At the top of a transformer coil, packing is needed between the bobbin's flange and the output winding, to brace the turns, hold their copper at least 15 mm from the end of the barrier beneath, and anchor two leads against a pull. The barrier measures 93 x 118 mm with 18.5 mm corners. From the limb's axis, the leads rise 61.5 mm behind and 32 mm to either side, each 4.2 mm across its sleeve; the barrier's rear face is at 57 mm. The winding and its wrap build 7.5 mm and need 108 mm of the 148 mm between flanges, with equal packing below. Coils stand at 120 mm pitch with air between them, run at up to 120 °C, and number 1,800 a year.

The packing can be between 15 mm, for the insulation, and (148 - 108) / 2 = 20 mm high. At 18 mm it has a margin on both sides.

It is glass tape, wound in place and varnished with the coil. That suits the leads: tape goes on first under them and then over them, so each lies in a closed bed 4.5 mm across and 18 mm long. Once varnished, the bed takes a pull before the turns do. A solid ring would have to be threaded over the leads.

The beds lie where the corners begin, with 2.6 mm of tape between them and the barrier and 0.8 mm outside. The build is 7.9 mm, so the band stands 0.4 mm proud of the wrap. Overall it measures 108.8 x 133.8 mm, which leaves 11.2 mm of air to the next coil.

The model, in build123d:

```python
"""Upper margin band."""

from build123d import *

EYE_W, EYE_D, EYE_R = 68, 89, 6  # outside of the tube
SLOTS = 5
SLOT_PITCH = 16
SLOT_W = 4.5
SLOT_X = [(k - SLOTS // 2) * SLOT_PITCH for k in range(SLOTS)]
MAIN, TAPPED, BARRIER, SECONDARY, WRAP = 6, 5.5, 1, 6.5, 1
PRIMARY = MAIN + TAPPED
BULGE = 4  # the tap leads rise side by side in the front of the tap winding
MARGIN_H, MARGIN_PROUD = 18, 0.4
SECONDARY_Y = 61.5
SECONDARY_START = (SLOT_X[0], SECONDARY_Y)
SECONDARY_END = (SLOT_X[4], SECONDARY_Y)


def coil_layer(under, build, height):
    """A layer wound over what lies on the bobbin's tube already."""
    with BuildPart() as layer:
        with BuildSketch():
            for out, mode in ((under + build, Mode.ADD), (under, Mode.SUBTRACT)):
                bulge = BULGE if out > MAIN else 0
                with Locations((0, -bulge / 2)):
                    RectangleRounded(EYE_W + 2 * out, EYE_D + 2 * out + bulge, EYE_R + out, mode=mode)
        extrude(amount=height / 2, both=True)
    return layer.part


def make_margin():
    """Packing at each end of the secondary: it braces the turns and gives the creepage to the primary."""
    return coil_layer(PRIMARY + BARRIER, SECONDARY + WRAP + MARGIN_PROUD, MARGIN_H)


band = make_margin()
exits = [SECONDARY_START, SECONDARY_END]

with BuildPart() as part:
    add(band)
    with Locations(exits):
        Hole(SLOT_W / 2)

result = part.part
```
